At a robot's shoulder, the cast lower arm has an open bore in the middle of a machined face. It needs a lid, which also serves as the foot for a cable bracket.

- The bore is 90 mm across; its centre is the datum. The face round it is flat iron and may be drilled and tapped.
- Screw heads of the drive begin 86 mm from the centre and must stay free for a socket.
- The bracket is 6 mm thick and stands on the middle of the lid with four M6 screws at 26 x 30 mm. It is turned 93° from the arm's direction.
- It holds about 2 kg of cable conduit, some 235 mm off the face, while the arm swings at up to 100°/s.
- Dusty hall, 0 to 40 °C. The lid is in plain view.
- One for each robot, 200 a year.

A flat disc does both jobs. It is 140 mm across, so it overlaps the bore by 25 mm all round and stays 16 mm clear of the drive's screw heads.

The bracket decides the thickness. Its four M6 threads are tapped straight into the disc, and 6 mm gives them one diameter of engagement without nuts that could drop into the bore. S355 is strong enough for such short threads.

Four countersunk M6 screws hold the disc on a circle of 122 mm. Their holes in the arm then stand 13 mm outside the edge of the bore, and the heads end inside the disc's rim. Sunk heads leave the face flush beside the bracket.

The blank is laser-cut, drilled in a jig and tumbled to take off the sharp edge. Zinc plating protects it, threads included.

The model, in CadQuery:

```python
"""Shoulder cover."""

import cadquery as cq

CLEARANCE = {3: 3.4, 4: 4.5, 5: 5.5, 6: 6.6, 8: 9, 10: 11, 12: 13.5, 16: 17.5, 20: 22, 24: 25}
SUNK_HEAD = {6: (13.44, 4), 8: (17.92, 5), 10: (22.4, 6)}
COVER_D = 140
COVER_T = 6
COVER_PCD = 122
SHOULDER_BRACKET_SCREWS = (26, 30)
SHOULDER_BRACKET_TURN = 93

cover = cq.Workplane("XY").circle(COVER_D / 2).extrude(COVER_T)

# Countersunk M6 screws on the bolt circle
cover = (
    cover.faces(">Z")
    .workplane(origin=(0, 0, 0))
    .polarArray(COVER_PCD / 2, 45, 360, 4)
    .cskHole(CLEARANCE[6], SUNK_HEAD[6][0], 90)
)

# Tapped M6 holes for the shoulder bracket
result = (
    cover.faces(">Z")
    .workplane(origin=(0, 0, 0))
    .transformed(rotate=(0, 0, SHOULDER_BRACKET_TURN))
    .rarray(*SHOULDER_BRACKET_SCREWS, 2, 2)
    .hole(6)
)
```
